- Removable cover for the seams of a robot arm. There are five in each arm, 7,500 a year.
- At three turning seams it sits on a neck of Ø112.6, against a shoulder that steps up to Ø116. A plastic sealing ring, Ø113 to 115.2, lies 5.3 mm from that shoulder. The cover must keep pushing this ring away from the shoulder, against a turning flange.
- At two fixed seams it closes an opening 5.8 mm wide over a groove with screws in it. It rests on narrow edges of Ø112.6 on both sides.
- Fitters push it aside by hand to reach the screws, many times in its life.
- It should not stand out beyond Ø116.
- Grease, dust, splashes and cleaning cloths.

One plain ring can do both jobs if its width suits both seams. At 5.8 mm it fills the fixed opening exactly, and at the turning seam it is squeezed by 0.5 mm, which gives the push on the sealing ring without a separate spring.

The material has to stretch, recover and stand grease, so I take NBR. It is moulded as an endless ring, because a glued joint would be the first place to leak or tear.

The bore is Ø111.6, about 1% under the neck, so the band grips without being hard to roll off. The section is 1.4 mm thick, which is Ø114.4 outside as moulded. Once stretched onto the neck it comes to about Ø115.4 at the fixed seams. The turning seams set the limit: rubber keeps its volume, so the squeeze from 5.8 to 5.3 mm thickens the section to about 1.52 mm, and the band stands at about Ø115.6, within the Ø116 allowed and with room for the moulding tolerance. A 1.6 mm section would still pass at the fixed seams, with about Ø115.8, but the squeeze would thicken it to about 1.74 mm and bring it to about Ø116.1, nearly 0.1 mm too much. The outer edges are broken by 0.2 mm.

The model, in build123d:

```python
"""Large band. It presses the greased sliding ring against the output flange's collar, or covers the screws itself at a tube's end."""

from math import hypot
from types import SimpleNamespace
from build123d import *

SHOULDER_STEP = 140.5
WRIST_STEP = 102.5
MODULE_SIZES = dict(  # (J1 to J3, J4 to J6)
    name=("Large", "Small"),
    r=(58, 38),  # barrel
    step=(SHOULDER_STEP, WRIST_STEP),  # between the centres of two coupled modules
    seat=(61, 41.5),  # centre to the side port's seat
    rim=(46, 32),  # centre to the slanted rear rim
    top=(75, 60),  # centre to the top of the cap
    blend=(3.2, 3),  # between barrel and port
    crease=((-61, -27), (-41, -22)),  # the curved step: under the port, and on the flanks
    pilot_r=(54.5, 35),  # coupling: the lip's bore
    play=(0.05, 0.04),  # radial, of the coupling's pilot
    bolt_r=(49, 30.5),
    bolt_angles=((36, 54, 72, 108, 126, 144), range(30, 151, 30)),
    bolt_length=(14, 12),
    screw=(4, 3),  # thread of the coupling, reducer and carrier screws
    washer=((8, 0.8), (6, 0.6)),  # captive on each coupling screw, and sunk flush into the flange
    keyhole_d=(8.6, 6.8),
    twist=(7, 10),  # from the keyhole's eye to the end of its slot
    groove_r=(43, 25.5),  # floor of the spanner groove
    rib_rings=((15, 43.5), (11, 26)),  # the two ring ribs in the port; the output flange's O-ring seals on the outer one
    rib_pitch=((36, 18), (30, 30)),  # radial ribs inside and outside the second ring
    rib=(2.4, 1.8),
    pocket_depth=(38, 23),
    web_z=(8, -5),  # between the pockets round the motor
    channel_w=(22, 12),  # wire way from the port to the board
    ratio=(121, 101),  # hat-type strain wave units 25 and 14
    reducer_r=(55, 35),
    reducer_bolts=((51, 12, 35), (32, 8, 25)),  # radius, count, screw length
    spline_r=(42.5, 25),
    spline_bolts=((38.5, 12, 16), (22, 8, 16)),
    spline_w=(10, 6),
    pitch_r=(31.8, 17.8),  # of the teeth
    roller_r=(44, 27),  # crossed roller bearing
    roller_w=(19.7, 14),
    roller_seal=((94, 5), (58, 4)),  # the reducer's own lip seal, on the hardened inner ring: outside, width
    brim_t=(3.3, 2.5),  # of the flexspline
    front_t=(4, 3),  # front flange
    nose_d=(22, 15),  # rotor shaft under the wave generator
    nose_seal=((28, 4), (21, 3)),  # outside, width
    motor_seal=((35, 4), (23, 3)),
    seal_gap=(2, 0.8),  # from that seal to the front bearing
    bearing=((25, 37, 7), (17, 26, 5)),  # 6805 and 6803
    preload=(40, 70),  # N, of the rear bearing's wave washer
    stator=((85, 63, 23), (50, 35, 14)),  # outside, inside, stack
    stator_z=(-17, -13),
    winding=((2.2, 5.5), (1.6, 4)),  # bare rim, height of the end turns
    rotor_bore=(51, 26),
    deck=(30, 20),  # rear face of the carrier, on which brake, encoders and board stand
    carrier_r=(53.8, 35),
    carrier_bolt_r=(48, 31),
    brake_d=(20, 15),  # rotor shaft under the brake
    brake_flats=(18, 14),  # across the two flats that drive the friction washers
    clutch_d=(38, 22),  # friction washers
    circlip=((19, 1.2), (14.3, 1)),  # DIN 471: groove, thickness
    star_r=(26, 18.5),
    spacer_r=(40, 26),
    post_r=(48.5, 29),
    board_r=(52, 32.5),
    # Plugs of the drive board: radius, angle, way of the mouth. Power and CAN by the shaft, the same by the port, motor, encoders, brake, wrist's power
    plugs=(dict(J1=(38, 238, 58), J2=(20, 195, 15), J3=(21, 0, 0), J4=(41, 347, 0), J5=(26, 112, 112), J6=(37, 147, 155), J7=(37, 163, 155), J8=(38, 270, 270), J9=(33, 295, 115)),
           dict(J1=(24, 238, 58), J2=(15, 205, 25), J3=(26, 38, 270), J4=(17, 347, 0), J5=(14, 112, 112), J6=(19, 144, 155), J7=(19, 171, 155), J8=(13.5, 256, 262))),
)
LIP_H = 6  # a port's lip centres the flange
SEAM_W, BAND_W, BAND_T = 11, 5.8, 0.9  # between two orange edges: sliding ring and rubber band
BAND_GRIP = 0.5
SPLINE_SEAT = 15
O_RING_CORD = 1
LOCATOR_L = 8
REAR_WALL = 2.3
RELIEF = 0.1  # radial, of the bore ahead of the reducer's seat
CAP_BOSS_H = 5
CARRIER_T = 10
CARRIER_PILOT = 2
CLUTCH_H = 1.7
TONGUE_ANGLE = 60
LOWER_SPACER, SUPPORT_T, UPPER_SPACER, BOARD_T = 14, 1.9, 7, 1.6
BOARD_Z = LOWER_SPACER + SUPPORT_T + UPPER_SPACER
CLUTCH_Z, FRICTION_T, STAR_T = 1, 0.91, 1.52
STAR_Z = CLUTCH_Z + FRICTION_T
CLUTCH_SPRING_Z = STAR_Z + STAR_T + FRICTION_T


def module_sizes(column):
    """One column of the table, with the sizes that follow from it."""
    j = SimpleNamespace(**{name: both[column] for name, both in MODULE_SIZES.items()})
    j.port_r, j.neck_r, j.rear_r = j.r - 1, j.r - 1.7, j.r - REAR_WALL
    j.bolt_angles = [*j.bolt_angles, *(a + 180 for a in j.bolt_angles)]
    j.face = j.seat - j.step
    j.front = j.face + LIP_H + SEAM_W
    j.spline_z = j.face + SPLINE_SEAT
    j.roller_z = j.spline_z + j.spline_w + 1
    j.brim_z = j.roller_z + j.roller_w
    j.front_z = j.brim_z + j.brim_t
    j.shoulder_z = j.front_z + j.front_t
    j.stator_r, j.stator_top = j.stator[0] / 2, j.stator_z + j.stator[2]
    j.sleeve_r = j.stator_r - j.winding[0] + 1
    j.lead_r = (j.stator[0] + j.stator[1]) / 4
    j.carrier_z = j.deck - CARRIER_T
    j.bearing_z = (j.front_z - 1, j.carrier_z - CARRIER_PILOT)
    j.channel_x = j.stator_r + 3
    j.mouth_r = j.reducer_r + RELIEF
    j.o_ring_r = j.rib_rings[1]
    j.o_ring = (round(2 * j.o_ring_r - O_RING_CORD), O_RING_CORD)
    j.race_z = j.roller_z + j.roller_seal[1] + 0.5
    j.pin_r = j.star_r + 1.5
    j.locator_grip = LOCATOR_L - j.port_r + j.pilot_r
    j.circlip_z = j.deck + CLUTCH_SPRING_Z + CLUTCH_H
    j.post_h = j.top - CAP_BOSS_H - j.deck
    j.board_top = j.deck + BOARD_Z + BOARD_T
    j.board_bush = Pos(0, 0, j.board_top) * Rot(0, 0, TONGUE_ANGLE)
    j.port = Pos(j.seat, 0, 0) * Rot(0, 90, 0)
    return j


LARGE, SMALL = module_sizes(0), module_sizes(1)


def chamfered(corners):
    """An outline of (r, z); a corner given as (r, z, c) is broken by c."""
    points = []
    for before, (r, z, *size), after in zip([corners[-1], *corners], corners, [*corners[1:], corners[0]]):
        for other in (before, after) if size else ():
            share = size[0] / hypot(other[0] - r, other[1] - z)
            points.append((r + (other[0] - r) * share, z + (other[1] - z) * share))
        points += [] if size else [(r, z)]
    return points


def half_section(corners):
    with BuildSketch(Plane.XZ) as section:
        Polygon(*chamfered(corners), align=None)
    return section.sketch


def turned(corners):
    with BuildPart() as part:
        revolve(half_section(corners), Axis.Z)
    return part.part


LARGE.rating, SMALL.rating = (140, 200, 150), (14, 34, 180)
LARGE.bus, SMALL.bus = SimpleNamespace(size="AWG14", amps=16, d=4.8), SimpleNamespace(size="AWG20", amps=5, d=2.7)  # d: across the bundle
LARGE.phase, SMALL.phase = ("AWG16", 12), ("AWG22", 3)  # size, amps
j = LARGE

bore, r = j.neck_r - BAND_GRIP, j.neck_r + BAND_T  # 1.4 thick as moulded; stretched and squeezed, it stays within the barrel's radius

result = turned([(bore, 0), (r, 0, 0.2), (r, BAND_W, 0.2), (bore, BAND_W)])
```
